- End cover for the bearing eyes of a robot's levelling rods: keeps grease in, dust and water out.
- 4,000 a year, four on each robot.
- Datum: the eye's machined face, about 94 mm across.
- Bore: 55 mm, open for 13 mm down to the bearing.
- In the bore a lock nut, 45 mm outside, reaches to 6 mm below the face, and the pin's end to 4 mm below it. Both turn against the eye and mustn't rub.
- No pressure or outside load; the rod swings steadily all day.
- Removed by hand when the bearing is adjusted.

The bearing's own bore runs on to the face, so a plug-in cover needs no extra machining. A disc with a short skirt, moulded in NBR, does the job.

The skirt is 2% larger than the bore, 56.1 mm in 55, and holds by its squeeze. It goes 6 mm deep and is about 3 mm thick, which leaves about 2 mm to the turning nut. Its last 1.5 mm taper inward so that it finds the bore.

The disc is 80 mm across, so it overlaps the bore's edge by 12 mm all round and lies on the machined face. At 3 mm thick, with a flat underside at the face, it stays 4 mm clear of the pin's end. The outer edge is rounded by 1.5 mm.

The model, in CadQuery:

```python
"""Rod cap."""

import cadquery as cq

RUBBER_PRESS = 0.02  # rubber, as a share of the diameter

ROD_BEARING = (30, 55, 17)  # bore, outside, width
CAP_WALL, CAP_SKIRT = 3, 6
ROD_CAP = 80

diameter = ROD_CAP
bore = ROD_BEARING[1]

skirt = bore / 2 * (1 + RUBBER_PRESS)
profile = [
    (0, CAP_WALL),
    (diameter / 2 - 0.1, CAP_WALL),
    (diameter / 2, 0),
    (skirt, 0),
    (skirt, 1.5 - CAP_SKIRT),
    (skirt - 1, -CAP_SKIRT),
    (skirt - 2.8, -CAP_SKIRT),
    (skirt - 3, 0),
    (0, 0),
]

body = (
    cq.Workplane("XZ")
    .polyline(profile)
    .close()
    .revolve(360, (0, 0, 0), (0, 1, 0))
)
# root of the skirt, inside
body = body.edges("%CIRCLE").edges(cq.selectors.RadiusNthSelector(0)).fillet(0.8)
# outer rim of the cap
body = body.faces(">Z").edges("%CIRCLE").fillet(1.5)

result = body
```
